Where the cord of a hand tool leaves the body, it must not be bent sharply over the edge of the hole. The cord is 7 mm thick. The body's rear wall is 2.5 mm thick with a 12 mm hole, and inside it there is a 3.5 mm gap to the end of an inner frame, with 16 mm free between two screw posts. The cord is anchored further in, so this part carries no pull, only bending in all directions, outdoors and on site. It must stand out from the wall by at least five cord diameters and stay in place without tools or glue. We build 2,000 tools a year.

Bending all round calls for a round, flexible sleeve, and outdoor use for EPDM rubber. It is compression moulded.

A flange 15.5 mm across and 3.5 mm thick fills the gap between frame and wall and passes between the posts. Closing the body traps it, so it needs no fastener. The neck fills the 12 mm hole.

From there the sleeve narrows to 11 mm at its tip. It stands out 57 mm from the wall, 8 times the cord's diameter. The bore narrows too, from 7.6 mm at the flange, where the cord has to slip in easily, to 7 mm at the tip, where it closes on the cord. That keeps the rubber between 2 and 2.2 mm thick along the sleeve, so it cures evenly.

The model, in CadQuery:

```python
"""Cord guard."""

import cadquery as cq

WALL = 2.5
FRAME_END = 212
CORD_D = 7
CAP_END = 218
GUARD_D, GUARD_FLANGE_D, GUARD_END = (12, 11), 15.5, 275


def turned(points):
    """The solid that an outline of (diameter, z) sweeps about z."""
    return (
        cq.Workplane("XZ")
        .polyline([(d / 2, z) for d, z in points])
        .close()
        .revolve(360, (0, 0, 0), (0, 1, 0))
    )


neck, length = CAP_END - WALL - FRAME_END, GUARD_END - FRAME_END
guard = turned([
    (CORD_D + 0.6, 0),
    (GUARD_FLANGE_D, 0),
    (GUARD_FLANGE_D, neck),
    (GUARD_D[0], neck),
    (GUARD_D[1], length),
    (CORD_D, length),
])

result = guard
```
